Turned by finger, this screw moves a plastic piston 5.5 mm to set the air in a spray gun, and must stay put, seal 6.8 bar and never leave its housing under pressure. The housing, measured from its mounting face, ends 5 mm outside, has a 6.6 mm bore from there to 4.5 mm inside, and an M5 x 0.8 thread (4.2 mm core) from there to its inner end at 11.5 mm; beyond it the room is at least 8 mm across. The piston, pushed on from inside once the screw is in the housing, has a hole 3.5 mm wide and 4.3 mm deep, and its face lies 13.2 mm inside when the screw is fully out; each gun has two such screws, 60,000 a year.

Everything inward of the thread must pass the housing's 4.2 mm core, and that sets the order of diameters: M5 thread, 4.1 mm collar, 3.6 mm tip. The tip is knurled to 3.9 mm, so that it bites in the piston's hole.

A groove in the collar, 3.2 mm at its root, takes a DIN 6799 E-clip. The clip meets the housing's inner end when the screw is fully out, and holds it against the air's 23 N. Inward, the 12 mm knob lands on the housing after 5.5 mm, about seven turns.

The 6.5 mm shank has a groove with a 5 mm root for a 5 x 1 O-ring, which seals and whose friction keeps the setting. The groove lies near the shank's inner end, so the ring stays in the bore over the whole travel.

The knob is 4.5 mm long with a 30-tooth straight knurl. The screw is turned from brass C360 and chromed.

The part in FreeCAD (millimetres):

```python
"""Throttle screw."""

import FreeCAD as App
import Part
from FreeCAD import Vector

M5 = (5, 0.8)
SHANK_SEAL = (5, 1)
KNOB_D = 12
KNURL_TEETH = 30
CLIP_GROOVE_D = 3.2
CLIP_GROOVE_W = 0.65
SHANK_D = 6.5
GROOVE_W, GROOVE_LAND = 1.4, 0.9
THROTTLE_HEX_L, THROTTLE_TRAVEL, THROTTLE_KNOB_L = 5, 5.5, 4.5
THROTTLE_THREAD_L, THROTTLE_SHANK_L, THROTTLE_COLLAR_D, THROTTLE_TIP_D = 11.5, 9, 4.1, 3.6
PISTON_AT = -13.2
PISTON_GRIP = 4.3

ORIGIN, Z = Vector(0, 0, 0), Vector(0, 0, 1)


def turned(*points):
    """Revolves a half section of (r, z) points."""
    outline = [Vector(r, 0, z) for r, z in points]
    return Part.Face(Part.makePolygon(outline + outline[:1])).revolve(ORIGIN, Z, 360)


def rod(d, z0, z1, c0=0, c1=0):
    """A round from z0 to z1, with a chamfer at each end."""
    r, way = d / 2, 1 if z1 > z0 else -1
    return turned(*dict.fromkeys([(0, z0), (r - c0, z0), (r, z0 + way * c0), (r, z1 - way * c1), (r - c1, z1), (0, z1)]))


def stud(size, shoulder, tip):
    """An outside thread, with a relief at its shoulder and a chamfer at its tip."""
    d, pitch = size
    core = rod(d - 1.4 * pitch, shoulder, tip)
    return core.fuse(rod(d, shoulder + 1.5 * pitch * (1 if tip > shoulder else -1), tip, 0, 0.7 * pitch))


def knurl(d, z0, z1):
    """The cuts of a straight knurl."""
    side = 0.7
    bar = Part.makeBox(side, side, z1 - z0, Vector(-side / 2, -side / 2, z0))
    bar.rotate(ORIGIN, Z, 45)
    bar.translate(Vector(d / 2 + 0.25, 0, 0))
    return [bar.rotated(ORIGIN, Z, (i + 0.5) * 360 / KNURL_TEETH) for i in range(KNURL_TEETH)]


def groove(d, root, z0, z1):
    return turned((root / 2, z0), (d, z0), (d, z1), (root / 2, z1))


THROTTLE_KNOB_AT = THROTTLE_HEX_L + THROTTLE_TRAVEL
SHANK_END = THROTTLE_KNOB_AT - THROTTLE_SHANK_L

result = (
    rod(KNOB_D, THROTTLE_KNOB_AT, THROTTLE_KNOB_AT + THROTTLE_KNOB_L, 0.5, 0.7)
    .cut(knurl(KNOB_D, THROTTLE_KNOB_AT, THROTTLE_KNOB_AT + THROTTLE_KNOB_L))
    .fuse(rod(SHANK_D, THROTTLE_KNOB_AT, SHANK_END))
    .cut(groove(SHANK_D, SHANK_SEAL[0], SHANK_END + GROOVE_LAND, SHANK_END + GROOVE_LAND + GROOVE_W))
    .fuse(stud(M5, SHANK_END, -THROTTLE_THREAD_L))
    .fuse(rod(THROTTLE_COLLAR_D, -THROTTLE_THREAD_L + 1, PISTON_AT + 0.2))
    .fuse(rod(THROTTLE_TIP_D, PISTON_AT + 1, PISTON_AT - PISTON_GRIP, 0, 0.3))  # knurled for the piston to 3.9, which passes the M5 thread; drawn smooth
    .cut(groove(THROTTLE_COLLAR_D, CLIP_GROOVE_D, -THROTTLE_THREAD_L, -THROTTLE_THREAD_L - CLIP_GROOVE_W))  # its clip stops the screw from coming out
    .removeSplitter()
)
Part.show(result)
```
